The operator of a wall printer needs the emergency stop just behind the left edge of the touchscreen. Design the part that holds it there.

It mounts on the rear face of the screen's arm, an aluminium bar 32 mm high. Two M5 screws already pass through the arm from behind, 15 mm left and right of the datum, at the arm's mid-height, and can hold this part too. The arm ends 28 mm left of the datum.

The button faces left. Its panel face stands 101 mm left of the datum, and its axis is 24 mm in front of the arm's rear face and 36 mm above mid-height. It needs a 22 mm hole; its ring nut is 27 mm across flats, and its cap is 36 mm wide.

People hit such buttons hard: 250 N must not leave it bent. It should stand out by colour. Indoors, 300 a year.

A blow on the button tries to fold the bracket, so the steel's yield matters most. The 250 N act 25 mm from the middle of the mounting sheet, 6,250 N mm. At the left mounting hole 43 mm of 2 mm sheet remain, 43 × 2² / 6 = 28.7 mm³, and the stress is 218 MPa. Soft drawing steel could stay bent at that. S355 does not.

One bend is enough. The flat part lies behind the arm under the two existing screws, then widens and climbs to the left, where a 44 mm high flange turns forward to carry the button. The flange reaches 20 mm past the button's axis, which supports the full width of the cap.

The hole is 22.4 mm, so the button still fits after coating. On the inside, the ring nut clears the bend.

The blank is laser cut, bent and tumbled, and then powder coated yellow so that the stop is easy to find.

The model, in build123d:

```python
"""Stop bracket. Behind the screen arm; holds the emergency stop at the operator's hand"""

from build123d import *

X, Y, Z = Vector(1, 0, 0), Vector(0, 1, 0), Vector(0, 0, 1)
SIDES = (-1, 1)
CLEAR = {3: 3.4, 4: 4.5, 5: 5.5, 6: 6.6, 8: 9.0}
PANEL_PLAY = 0.4
PIVOT = Vector(305, 172, 938)
KNUCKLE_D = 24
KNUCKLE_SCREW = 15
ARM_T = 6
ARM_H = 32
STOP_BUTTON, STOP_BRACKET_T, STOP_BRACKET_HALF = Vector(204, 166, 974), 2, 22  # behind the screen's left edge


def at(point, up=Z, along=None):
    """A place whose z points along up and whose x points along along."""
    return Location(Plane(point, x_dir=along or (Y if abs(up.X) > 0.9 else X), z_dir=up))


def boss(points, up, d, height, mode=Mode.ADD):
    with Locations(*[at(p, up) for p in points]):
        Cylinder(d / 2, height, align=(Align.CENTER, Align.CENTER, Align.MIN), mode=mode)


def drill(points, face, d, depth):
    """Holes that enter the side which looks along face."""
    boss(points, -face, d, depth, Mode.SUBTRACT)


def outline_of(*points):
    with BuildSketch() as outline:
        Polygon(*points, align=None)
    return outline.sketch


def prism(sketch, axis, start, end, mode=Mode.ADD):
    """Extrudes along x (the sketch holds y, z), y (x, z) or z (x, y)."""
    plane, way = {"x": (Plane.YZ.offset(start), X), "y": (Plane.XZ.offset(-start), Y), "z": (Plane.XY.offset(start), Z)}[axis]
    extrude(plane * sketch, end - start, dir=way, mode=mode)


def fold(t, start, end, sheet, flange, reach):
    """A right-angle bend of inner radius t with its flange. The outer corner runs from start to end;
    the sheet lies along sheet and ends 2 t short of the corner; the flange reaches along flange."""
    with BuildSketch() as section:
        with Locations((2 * t, 2 * t)):
            Circle(2 * t)
            Circle(t, mode=Mode.SUBTRACT)
        Rectangle(2 * t, 2 * t, align=Align.MIN, mode=Mode.INTERSECT)
        with Locations((0, 2 * t)):
            Rectangle(t, reach - 2 * t, align=Align.MIN)
    run = Vector(end) - Vector(start)
    extrude(Plane(start, x_dir=sheet, z_dir=sheet.cross(flange)) * section.sketch, run.length, dir=run.normalized())


t, half, back = STOP_BRACKET_T, STOP_BRACKET_HALF, PIVOT.Y + KNUCKLE_D / 2 + ARM_T
x, y, z = STOP_BUTTON - (PIVOT.X, back, PIVOT.Z)
end, low = KNUCKLE_SCREW + 9, -ARM_H / 2
with BuildPart() as piece:
    prism(outline_of((x + 2 * t, z - half), (x + 50, low), (end, low), (end, -low), (x + 24, z + half), (x + 2 * t, z + half)), "y", 0, t)
    fold(t, (x, t, z - half), (x, t, z + half), X, -Y, t - y + 20)
    drill([(s * KNUCKLE_SCREW, 0, 0) for s in SIDES], -Y, CLEAR[5], t)
    drill([(x, y, z)], -X, 22 + PANEL_PLAY, t)

result = piece.part
```
